Nine small tubes and leads run to a shelf that travels up and down under a load port's table. They hang in a loop between a holder on the shelf and a fixed holder. We need the piece that carries the fixed holder.

It hangs from the underside of the table, a 12 mm plate with a 4.5 mm hole, and an M4 x 20 screw comes down through it. The shelf's underside moves between 98 and 448 mm below the table's. The fixed holder is 8 mm thick and goes on the lower end with an M4 x 16 screw. Put it where the loop can be shortest.

The lines pull sideways with up to 5 N; the lower end may move 1.5 mm, which is its gap to the cover over the port's drives. Machines use 120 a year.

The loop is shortest when its fixed end hangs near the middle of the shelf's travel, which is 273 mm below the table. The shelf's own holder is 8 mm thick like the fixed one, so the two cancel out and the rod should be 273 mm long. The 285 mm drawn hangs the fixed end 12 mm too low, and the loop must be 12 mm longer for it. Shorten the rod to 273 mm before it is made; the sums below are for 285 mm, and the shorter rod is stiffer.

A round rod of aluminium 6061-T6, 10 mm in diameter, is stiff enough: 5 x 285³ / (3 x 69 000 x 491) = 1.1 mm. At 8 mm it would move 2.8 mm and fail.

Both screws reach 8 mm into the rod, so each end has an M4 thread 12 mm deep. The two ends are alike and the rod fits either way up.

It is faced, chamfered 0.5 mm and tapped on the lathe, then anodised. The round shape has no edges to chafe the lines.

The model, in CadQuery:

```python
"""Loop rod. Hangs from the table and holds the standing end of the lines' loop"""

import cadquery as cq

LEAD_IN = 0.5
LOOP_ROD_L = 285

d = 10
length = LOOP_ROD_L
size = 4

rod = (
    cq.Workplane("XY")
    .circle(d / 2)
    .extrude(length)
    .faces("<Z or >Z")
    .edges()
    .chamfer(LEAD_IN)
    .faces(">Z")
    .workplane()
    .hole(size, 3 * size)
    .faces("<Z")
    .workplane()
    .hole(size, 3 * size)
)

result = rod
```
